- We need 6,000 a year, two for each portable cutting carriage. Each holds one trailing wheel under the carriage's rear.
- Datum: the swivel stem's axis and the underside of its collar.
- Stem: collar 14 mm across; below it a 6 mm shank, to be riveted over.
- Wheel: centre 24 mm below the collar and 8 mm behind the stem; 39 mm over its guide rib, hub 17.4 mm wide.
- Wheel pin: 5.92 mm, with 22.4 mm between its head and its clip.
- The ground is 18 mm below the wheel's centre.
- Load: up to 80 N upward, when a 16 kg carriage rocks on two wheels.
- Sparks, scale and damp workshop floors.

A bent U of sheet does this in one piece. At 6,000 a year a compound die is worth having: it blanks the outline and pierces all three holes together, so the two wheel-pin holes line up once the legs are formed over a mandrel. DC01 takes the 2 mm inside bend radius, and zinc plating covers the cut edges.

The sheet is 2 mm thick. With 40 N on each leg, 10 mm from the stem, the crown sees 400 N mm at the stem hole. There (22 − 6.1) × 2² ÷ 6 = 10.6 mm³ gives 38 MPa; the trail's twist adds 15.

The legs stand 18 mm apart, which leaves the hub 0.3 mm each side, and measure 22 mm outside, within the pin's 22.4. The crown's underside is 22 mm above the wheel's centre, so the rib passes 2.5 mm below it. The legs sweep back to the 8 mm trail and end 8 mm below the pin, 10 mm off the ground.

CAD program (CadQuery, mm):

```python
"""Castor fork.

The origin is on the stem's axis at the crown's underside, 2 mm below the underside of the stem's collar; x points to the rear, z up.
"""

import cadquery as cq

TRACK_T = 5
CASTOR_D = 36
CASTOR_TRAIL = 8
CASTOR_Z = TRACK_T + CASTOR_D / 2
CASTOR_SEAT = 50
FORK_T, FORK_GAP, FORK_W, STEM_COLLAR = 2, 18, 22, 3

FORK_DROP = CASTOR_SEAT - STEM_COLLAR - FORK_T - CASTOR_Z
FORK_FLAT, FORK_STEM_HOLE, FORK_PIN_HOLE = FORK_GAP / 2 - FORK_T, 6.1, 6.2


def fork_crown():
    return (
        cq.Workplane("XY")
        .rect(FORK_W, 2 * FORK_FLAT)
        .circle(FORK_STEM_HOLE / 2)
        .extrude(FORK_T)
    )


def fork_bend():
    return (
        cq.Workplane("XZ", origin=(0, -FORK_FLAT, -FORK_T))
        .center(0, 1.5 * FORK_T)
        .rect(FORK_W, FORK_T)
        .revolve(90, (0, -1.5 * FORK_T, 0), (1, -1.5 * FORK_T, 0))
    )


FORK_LEG = [(-FORK_W / 2, 0), (-FORK_W / 2, -6, 4), (CASTOR_TRAIL - 5, -FORK_DROP - 6, 8), (CASTOR_TRAIL + 10, -FORK_DROP - 6, 7), (FORK_W / 2, -6, 4), (FORK_W / 2, 0)]
FORK_EYE = (CASTOR_TRAIL, FORK_T - FORK_DROP)


def fork_leg():
    """One leg; a third number in the outline rounds that corner."""
    plane = cq.Workplane("XZ", origin=(0, -FORK_GAP / 2, -FORK_T))
    leg = plane.polyline([c[:2] for c in FORK_LEG]).close().extrude(FORK_T)
    for corner in FORK_LEG:
        if len(corner) > 2:
            x, z, radius = corner
            middle = (x, -(FORK_GAP + FORK_T) / 2, z - FORK_T)
            leg = leg.edges(cq.selectors.NearestToPointSelector(middle)).fillet(radius)
    pin_hole = plane.moveTo(*FORK_EYE).circle(FORK_PIN_HOLE / 2).extrude(FORK_T)
    return leg.cut(pin_hole)


side = fork_bend().union(fork_leg())
result = fork_crown().union(side).union(side.mirror("XZ"))
```
